Design the seat for a shear-beam load cell under a weighed bin. The cell is a bar 32 × 32 × 130 mm. Take the axis of its load hole as datum: the near end lies 12.7 mm behind it, and two M12 screws hold the cell at 76.2 and 101.6 mm. They are 45 mm long and go down through the cell.

Below is a frame rail 30 mm wide, with 14 mm holes under the screws' tips. The cell may touch its seat only from 60 mm onward. At 140% of its rated 250 kg the tip has sunk 0.5 mm; it must go no further. In normal use up to 1,500 N stands on the tip. The place is damp. We need 600 a year, four to a cart.

The seat and the overload stop have to agree within a fraction of 0.5 mm, so one piece carries both and they are milled in one set-up. It is S235, laser-cut to the cell's own outline, 32 × 130 mm, so that the cell is lined up by its flanks. It is welded to the rail.

The seat runs from 60 mm to the far end and is 11.5 mm thick, which gives the M12 threads nearly one diameter of length. Under the tip, an anvil lies 0.5 mm below the seat and catches the cell at its limit. Between the two the surface drops 3 mm, so the measuring part of the beam never touches.

The screws reach 13 mm below the cell, so their tips stand 1.5 mm into the rail's holes. The machined faces are masked when the frame is coated, since paint would eat into the 0.5 mm. That leaves them bare in a damp place, and rust would close the gap too: 1,500 N already takes up 0.22 mm of it, and once the tip touches, the scale reads short. So seat, relief and anvil get a film of waterproof grease before the cell goes on, clear of the threads. The gap itself stays open: packed with grease that yields at 300 Pa, it would hold back some 5 N a cell, or 2 kg over the four, until the grease creeps. Every year, with the bin lifted out, the gap is wiped clean and the anvil's film renewed with a greased strip of 0.2 mm sheet.

CAD program (CadQuery, mm):

```python
"""Cell pad. Has the cell's outline, so that the cell is lined up by its flanks. Seat and overload anvil are milled in one set-up."""

import cadquery as cq

CELL_SIZE = (32, 130, 32)
CELL_END = 12.7
CELL_HOLES = (76.2, 101.6)
CELL_PAD_T, CELL_SEAT, CELL_RELIEF = 11.5, 60, 3  # the cell's seat starts so far from the load hole
CELL_TRAVEL = 0.5  # its tip lands on the pad's anvil at 140% of the rated load

CELL_PAD_HOLES = [(0, y) for y in CELL_HOLES]

width, length, _ = CELL_SIZE
pad = cq.Workplane("XY", origin=(0, -CELL_END, 0)).box(width, length, CELL_PAD_T, centered=(True, False, False))
for start, depth in ((-CELL_END, CELL_TRAVEL), (CELL_END, CELL_RELIEF)):
    pad = pad.cut(
        cq.Workplane("XY", origin=(0, start, CELL_PAD_T - depth))
        .box(width, CELL_SEAT - start, depth, centered=(True, False, False))
    )
pad = pad.faces(">Z").workplane(origin=(0, 0, 0)).pushPoints(CELL_PAD_HOLES).hole(12)  # M12

result = pad
```
